Users hook a pushrod to this arm piece, which sits on a servo's output shaft. Heights are in mm above the collar round the shaft.

1. Shaft: serrated, 21 teeth, 4.6 mm over the tips and 4.0 mm at the roots, from 0.1 to 3.3. No play is allowed on it.
2. A 2 × 6 mm screw with a 5.4 mm head holds the piece down. The underside of its head sits at 4.3.
3. The collar is 8.8 mm across and doesn't turn; stay clear of it.
4. Pushrods of 1 mm wire attach at 11 mm from the axis and at some shorter radii. At the longest they pull 18 N.
5. At neutral, the user must be able to point an arm in any direction to within steps of 5°.
6. 100,000 a year.

Twenty-one teeth alone give steps of 17.1°. Four arms at 90° lie 5¼ teeth apart, so trying each arm in turn gives steps of 4.3°. Two arms would only halve the step.

Acetal is tough and slides well on wire, and injection moulding forms the serrated socket. This is 0.03 mm smaller than the shaft, for a tight push fit, with a cone to lead it on.

The arms are 1.6 mm thick and taper toward round tips. Where an arm leaves the hub it is about 5.7 mm wide, and 18 N at a lever of 7 mm gives about 15 MPa, low for acetal. Each has 1.2 mm holes at 6.1, 8.6 and 11.1 mm.

The hub below the arms lengthens the socket and stops 0.4 mm above the collar. The screw head sits on a 1 mm floor, inside a low ring with a gusset between each two arms.

The model, in FreeCAD:

```python
"""Horn. Z_ sizes are heights above the floor under the servo, where the collar's top is at 31.7; the model's own z = 0 is the underside of the arms, 2.2 above the collar."""

import math
import FreeCAD as App
import Part
from FreeCAD import Vector

DRAFT = 0.5
LEAD_IN, ROOT_R = 0.3, 0.3
EDGE_BREAK = 0.1
SPLINE_D, SPLINE_ROOT_D, SPLINE_TEETH, SPLINE_PRESS, Z_SPLINE = 4.6, 4.0, 21, 0.03, (31.8, 35.0)
Z_HORN, ARM_T = 35.5, 1.6
ARM_L, ARM_TIP_R, ARM_TAPER, ARM_BLEND_R, ARM_EDGE_R = 13.1, 1.8, 8, 1.5, 0.15
HORN_HOLE_D, HORN_HOLE_FIRST, HORN_HOLE_PITCH, HORN_HOLES = 1.2, 6.1, 2.5, 3
RING_D, RING_BORE, RING_H = 7.2, 6.2, 0.9
GUSSET_T, GUSSET_L = 0.6, 0.8
HORN_HUB_D, Z_HORN_HUB, Z_HORN_SEAT, HORN_BORE = 6.4, 32.1, 36.0, 2.2

UP = Vector(0, 0, 1)


def at(z):
    """The model's own z for a height above the floor."""
    return z - (Z_HORN - ARM_T)


def edges_at(shape, z, radius=None):
    """A part's edges that lie level at that height; with a radius, only the circles of that size."""
    level = [e for e in shape.Edges if all(abs(p.z - z) < 1e-4 for p in [e.CenterOfMass] + [v.Point for v in e.Vertexes])]
    return [e for e in level if radius is None or isinstance(e.Curve, Part.Circle) and abs(e.Curve.Radius - radius) < 0.05]


def polar(radius, angle):
    return Vector(radius * math.cos(angle), radius * math.sin(angle), 0)


def spline(press=0.0):
    """The output's serration, smaller across by the press."""
    step = 2 * math.pi / SPLINE_TEETH
    corners = [(SPLINE_ROOT_D, -0.35), (SPLINE_D, -0.15), (SPLINE_D, 0.15), (SPLINE_ROOT_D, 0.35)]
    points = [polar((d - press) / 2, (k + part) * step) for k in range(SPLINE_TEETH) for d, part in corners]
    return Part.Face(Part.makePolygon(points + points[:1]))


def horn_outline():
    """Four tapered arms with round tips, blended into each other."""
    taper, tip = math.radians(ARM_TAPER), ARM_L - ARM_TIP_R
    sx, sy = tip + ARM_TIP_R * math.sin(taper), ARM_TIP_R * math.cos(taper)
    root = sy + sx * math.tan(taper)
    # the blend's centre is on the diagonal between two arms
    c = (root * math.cos(taper) + ARM_BLEND_R) / (math.sin(taper) + math.cos(taper))
    bx, by = c - ARM_BLEND_R * math.sin(taper), c - ARM_BLEND_R * math.cos(taper)
    middle = c - ARM_BLEND_R * math.sqrt(0.5)
    arm = [
        Part.LineSegment(Vector(bx, -by, 0), Vector(sx, -sy, 0)).toShape(),
        Part.Arc(Vector(sx, -sy, 0), Vector(ARM_L, 0, 0), Vector(sx, sy, 0)).toShape(),
        Part.LineSegment(Vector(sx, sy, 0), Vector(bx, by, 0)).toShape(),
        Part.Arc(Vector(bx, by, 0), Vector(middle, middle, 0), Vector(by, bx, 0)).toShape(),
    ]
    return Part.Face(Part.Wire([e.rotated(Vector(), UP, angle) for angle in range(0, 360, 90) for e in arm]))


slope = math.tan(math.radians(2 * DRAFT))

horn = horn_outline().extrude(UP * ARM_T)
horn = horn.makeFillet(ARM_EDGE_R, edges_at(horn, ARM_T))
hub_h = Z_HORN - ARM_T - Z_HORN_HUB
hub = Part.makeCone(HORN_HUB_D / 2 - hub_h * slope, HORN_HUB_D / 2, hub_h, Vector(0, 0, -hub_h))

# the ring round the screw head, with a gusset between each two arms
ring = Part.makeCone(RING_D / 2, RING_D / 2 - RING_H * slope, RING_H, Vector(0, 0, ARM_T))
horn = horn.fuse([hub, ring]).removeSplitter()
horn = horn.makeFillet(ROOT_R, edges_at(horn, 0, HORN_HUB_D / 2) + edges_at(horn, ARM_T, RING_D / 2))
corners = [(RING_BORE / 2, ARM_T), (RING_D / 2 + GUSSET_L, ARM_T), (RING_D / 2 - 0.1, ARM_T + RING_H), (RING_BORE / 2, ARM_T + RING_H)]
profile = Part.makePolygon([Vector(x, -GUSSET_T / 2, z) for x, z in corners + corners[:1]])
gusset = Part.Face(profile).extrude(Vector(0, GUSSET_T, 0))
horn = horn.fuse([gusset.rotated(Vector(), UP, angle) for angle in range(45, 360, 90)]).removeSplitter()

# screw head seat and screw bore
horn = horn.cut(Part.makeCylinder(RING_BORE / 2, RING_H, Vector(0, 0, at(Z_HORN_SEAT))))
horn = horn.cut(Part.makeCylinder(HORN_BORE / 2, ARM_T + RING_H))

# serration and its lead-in
socket = spline(SPLINE_PRESS).extrude(UP * (Z_SPLINE[1] - Z_HORN_HUB))
horn = horn.cut(socket.translated(Vector(0, 0, at(Z_HORN_HUB))))
lead_h = (SPLINE_D - SPLINE_ROOT_D) / 2 + LEAD_IN + EDGE_BREAK
lead_r = SPLINE_D / 2 + LEAD_IN
horn = horn.cut(Part.makeCone(lead_r, lead_r - lead_h, lead_h, Vector(0, 0, at(Z_HORN_HUB))))

holes = []
for angle in range(0, 360, 90):
    for k in range(HORN_HOLES):
        hole = Part.makeCylinder(HORN_HOLE_D / 2, ARM_T + 2, Vector(HORN_HOLE_FIRST + k * HORN_HOLE_PITCH, 0, -1))
        holes.append(hole.rotated(Vector(), UP, angle))
horn = horn.cut(holes)

result = horn.removeSplitter()
Part.show(result)
```
